- Carries a rail wiper and a shock absorber beside a gantry's vertical ram; one each side, the second turned over.
- Datum: middle of the ram rail's tip. The rail is 36 mm wide and slides through at 0.8 m/s; the ram's side lies 23 mm inward.
- Carriage plate: face 110 mm behind the datum, holes for four M8 screws at 0 and 34 mm outward, 24 mm apart in height.
- Wiper holder: under the block, 84 mm wide, two M5 screws at ±34 mm, 15 mm outward.
- Shock absorber: M24 × 1.5 body, upright, 62 mm in front, 17 mm outward. It pushes down with 4.4 kN when the ram overruns.
- Coolant mist. 60 a year.

The absorber stands 172 mm from the plate, so this is a short, heavily loaded bracket. It is milled from solid 6061, 64 mm wide and 42 mm thick. At the foot, 4.4 kN × 172 mm over 64 × 42²/6 mm³ gives 40 N/mm², low for this alloy.

A notch lets the rail pass with 4 mm all round and leaves 43 mm of material outside it. The inner edge stays 6 mm from the ram.

Four M8 threads in the foot take the tilting. The upper pair sees about 11 kN each, below the preload of class 12.9 screws.

The M24 thread goes right through, so the absorber's height can be set and locked. The M5 wiper threads are cut from both faces. That lets one piece serve left and right, and only one program and jig are needed.

The part in build123d (millimetres):

```python
"""Upper wiper block."""

import math
from collections import namedtuple
from build123d import *

DOWN = (0, 0, -1)
FRONT = (-1, 0, 0)
BOTH = (-1, 1)
PITCH = {3: 0.5, 4: 0.7, 5: 0.8, 6: 1, 8: 1.25, 10: 1.5, 12: 1.75, 16: 1.5, 20: 2.5, 24: 1.5}  # M16 and M24 are the fine threads of bulkhead fittings and shock absorbers
CLEAR = {3: 3.4, 4: 4.5, 5: 5.5, 6: 6.6, 8: 9, 10: 11, 12: 13.5, 20: 22}


def grid(xs, ys):
    return [(x, y) for x in xs for y in ys]


RAIL_W = 36
RAIL_FLANK = 9
STAND_OFF = 110  # from the carriage plate's face to the middle of the rail
WIPER_SCREWS = grid((-34, 34), (15,))
UPPER_BLOCK_L = 84
BLOCK_Y = (-17, 47)
BLOCK_SCREWS = (0, 34)
UPPER_BLOCK_T = 42
UPPER_BLOCK_ROWS = (-12, 12)
RAM_BUFFER = (24, 100)
RAM_BUFFER_AT = (-62, sum(BLOCK_SCREWS) / 2)
Bore = namedtuple("Bore", "kind d depth at along")  # kind: drill, ream, tap, sink (d is the screw's) or flat (a counterbore)


def bores(kind, d, depth, points, z, along=DOWN):
    return [Bore(kind, d, depth, (x, y, z), along) for x, y in points]


def tap_drill(d):
    return round(d - PITCH[d] + 0.01, 1)


def pilot_drill(bore):
    return {"tap": tap_drill, "sink": CLEAR.get, "ream": lambda d: round(d) - (0.2 if d < 13 else 0.5)}.get(bore.kind, float)(bore.d)


def drill_depth(bore):
    return bore.depth + {"tap": 3 * PITCH.get(bore.d, 0), "ream": 2}.get(bore.kind, 0)


def drill(holes):
    """Cuts the holes in the part that is being built."""
    cutters = []
    for h in holes:
        r = pilot_drill(h) / 2
        wall = {"tap": [(h.d / 2, 0), (h.d / 2, h.depth), (r, h.depth)], "sink": [(1.125 * h.d, 0), (r, 1.125 * h.d - r)]}.get("tap" if h.kind == "ream" else h.kind, [(r, 0)])
        tip = drill_depth(h) + (0 if h.kind == "flat" else 0.6 * r)
        half = Face(Wire.make_polygon([(x, 0, z) for x, z in [(0, -1), (wall[0][0], -1), *wall, (r, drill_depth(h)), (0, tip)]]))
        cutters.append(Plane(h.at, z_dir=h.along) * Solid.revolve(half, 360, Axis.Z))
    add(cutters, mode=Mode.SUBTRACT)


def outline(points):
    """A sketch through corners (x, y) or (x, y, radius)."""
    if sum(a[0] * b[1] - a[1] * b[0] for a, b in zip(points, [*points[1:], points[0]])) < 0:
        points = points[::-1]
    with BuildSketch() as s:
        Polygon(*[p[:2] for p in points], align=None)
        for r in sorted({p[2] for p in points if len(p) > 2}):
            fillet([v for v in s.vertices() if any(p[2:] == (r,) and math.dist(p[:2], (v.X, v.Y)) < 1e-4 for p in points)], r)
    return s.sketch


def rail_notch(gap, depth, *radius):
    """The rail's outline from right to left with a gap round it, its tip at the origin."""
    land, side = RAIL_W / 2 - RAIL_FLANK + gap * math.tan(math.pi / 8), RAIL_W / 2 + gap
    half = [(side, depth), (side, gap + land - side, *radius), (land, gap, *radius)] if depth < gap + land - side - 1 else [(land + gap - depth, depth), (land, gap)]
    return half + [(-p[0], *p[1:]) for p in half[::-1]]


def block_outline(length):
    low, high = BLOCK_Y
    return outline([(-length, low, 6), (-length, high, 16), (STAND_OFF, high), (STAND_OFF, low), *rail_notch(4, low, 8)])


def foot_bores(rows):
    return [Bore("tap", 8, 23, (STAND_OFF, y, z), FRONT) for y, z in grid(BLOCK_SCREWS, rows)]


UPPER_BLOCK_BORES = ([hole for s in BOTH for hole in bores("tap", 5, 14, WIPER_SCREWS, s * UPPER_BLOCK_T / 2, (0, 0, -s))]  # from both faces: one piece serves left and right
                     + bores("tap", RAM_BUFFER[0], UPPER_BLOCK_T + 3, [RAM_BUFFER_AT], UPPER_BLOCK_T / 2) + foot_bores(UPPER_BLOCK_ROWS))
length = UPPER_BLOCK_L
t = UPPER_BLOCK_T
holes = UPPER_BLOCK_BORES

with BuildPart() as p:
    extrude(block_outline(length), t / 2, both=True)
    drill(holes)

result = p.part
```
